Both wheel rockers of a 68 kg robot swing on one cross axis. Design what they swing on.

Datum: the robot's middle plane, on that axis.
- Two steel chassis walls stand from 71 to 74 mm out on each side, with reamed 12.02 mm holes.
- Each rocker has plastic bushes of 12.06 mm bore. With their flanges they reach from 74.5 to 154 mm out.
- The tyre's inner face is 162.5 mm out and passes right beside the axis.

Each rocker turns 6 degrees one way and 8.5 the other, many times a day. Its wheel bears 158 N at 185 mm out and its castor 95 N at 131. Allow for twice that on sills. The rockers must stay put sideways, yet come off for repair. Floors are dry, with some dust. 4,000 a year.

The two loads add to 253 N at about 165 mm out, beyond the end of the bushes. Measured from the wall face that is 253 × 91 = 23,000 N mm. A 12 mm shaft then sees 23,000/170 = 135 MPa, or 270 with the sill factor. Hardened shaft steel carries that, and its hard, smooth surface suits plastic bushes.

One shaft runs through both walls, so the two rockers share an axis and their bending moments largely balance in the middle. Stub pins would have to be held rigidly in 3 mm sheet.

It is 316 mm long and ends 4.5 mm short of each tyre. A groove near each end, 10 mm in diameter and 1.3 wide, starts 154.2 mm out and takes a snap clip just outside the bush flange. Bar is sawn to length, and only the ends are turned.

The model, in build123d:

```python
"""Pivot shaft."""

from build123d import *

BASE = (Align.CENTER, Align.CENTER, Align.MIN)
PIVOT_D = 12
TUBE_X = (75.5, 153)
PIVOT_GROOVE, PIVOT_HALF = (TUBE_X[1] + 1.2, 10, 1.3), TUBE_X[1] + 5  # groove: place, diameter, width; DIN 6799 10


def grooved_shaft(d, start, end, grooves, floor, width):
    with BuildPart() as shaft:
        with Locations((0, 0, start)):
            Cylinder(d / 2, end - start, align=BASE)
        chamfer(shaft.edges().filter_by(GeomType.CIRCLE), 0.5)
        with BuildSketch(*[Plane.XY.offset(z) for z in grooves]):
            Circle(d)
            Circle(floor / 2, mode=Mode.SUBTRACT)
        extrude(amount=width, mode=Mode.SUBTRACT)
    return shaft.part


place, floor, width = PIVOT_GROOVE

result = grooved_shaft(PIVOT_D, -PIVOT_HALF, PIVOT_HALF, (place, -place - width), floor, width)
```
